- Many of these sheets, bonded into packs, form the core that carries a servo motor's magnets on its shaft.
- Shaft seat: 35.05 mm, plain steel. The fit alone must carry 43 N·m.
- Magnets: eight round the core, each an arc of 36° with an inside diameter of 80 mm, 24.7 mm wide and 4 mm thick, bonded on. Something must place them evenly.
- Gap field 0.89 T. The flux turns with the rotor.
- The press tool must be able to grip each pack and turn it by 3.75° against the last.
- Low inertia is welcome. Top speed is 5,000 rpm.
- 1.34 million sheets a year.

The flux stands still in this iron, so eddy loss is small and thin sheet would be wasted. I stamp 0.5 mm M400-50A, which also needs fewer strokes for the same length of core.

The rim is 80 mm across. Between the magnets it rises in nubs 1 mm high, which place each magnet with 0.1 mm of play a side.

Eight holes of 13 mm on a radius of 29.5 mm take out weight and give the press tool its grip. They lie under the middle of each pole, where the flux parts to both sides, so the iron over them stays near 1 T.

The bore is 35 mm, 0.05 mm under the seat. Counting only the ring inside the holes, 46 mm across, the pressure is 0.05 × 210,000 / 70 × (1 - 35² / 46²) = 63 MPa. Over a core of any useful length that holds many times 43 N·m, so there is no keyway.

The model, in CadQuery:

```python
"""Rotor lamination."""

import math
import cadquery as cq

POLES = 8
ROTOR_SHEET_T = 0.5
CORE_D, CORE_BORE, MAGNET_T, MAGNET_ARC, NUB_H = 80, 35, 4, 36, 1
LIGHTENING_R, LIGHTENING_D = 29.5, 13


def polar(radius, degrees):
    return radius * math.cos(math.radians(degrees)), radius * math.sin(math.radians(degrees))


MAGNET_W = 2 * polar(CORE_D / 2, MAGNET_ARC / 2)[1]


def core_blank():
    """The rim of a rotor lamination, with a nub between each two magnets."""
    magnets = (
        cq.Workplane("XY")
        .polarArray(CORE_D / 2, 0, 360, POLES)
        .rect(2 * MAGNET_T, MAGNET_W + 0.2)
        .extrude(ROTOR_SHEET_T)
    )
    disc = cq.Workplane("XY").circle(CORE_D / 2).extrude(ROTOR_SHEET_T)
    return (
        cq.Workplane("XY")
        .circle(CORE_D / 2 + NUB_H)
        .extrude(ROTOR_SHEET_T)
        .cut(magnets)
        .union(disc)
    )


lamination = (
    core_blank()
    .faces(">Z")
    .workplane(origin=(0, 0, 0))
    .hole(CORE_BORE)
    .polarArray(LIGHTENING_R, 0, 360, POLES)
    .hole(LIGHTENING_D)
)

result = lamination
```
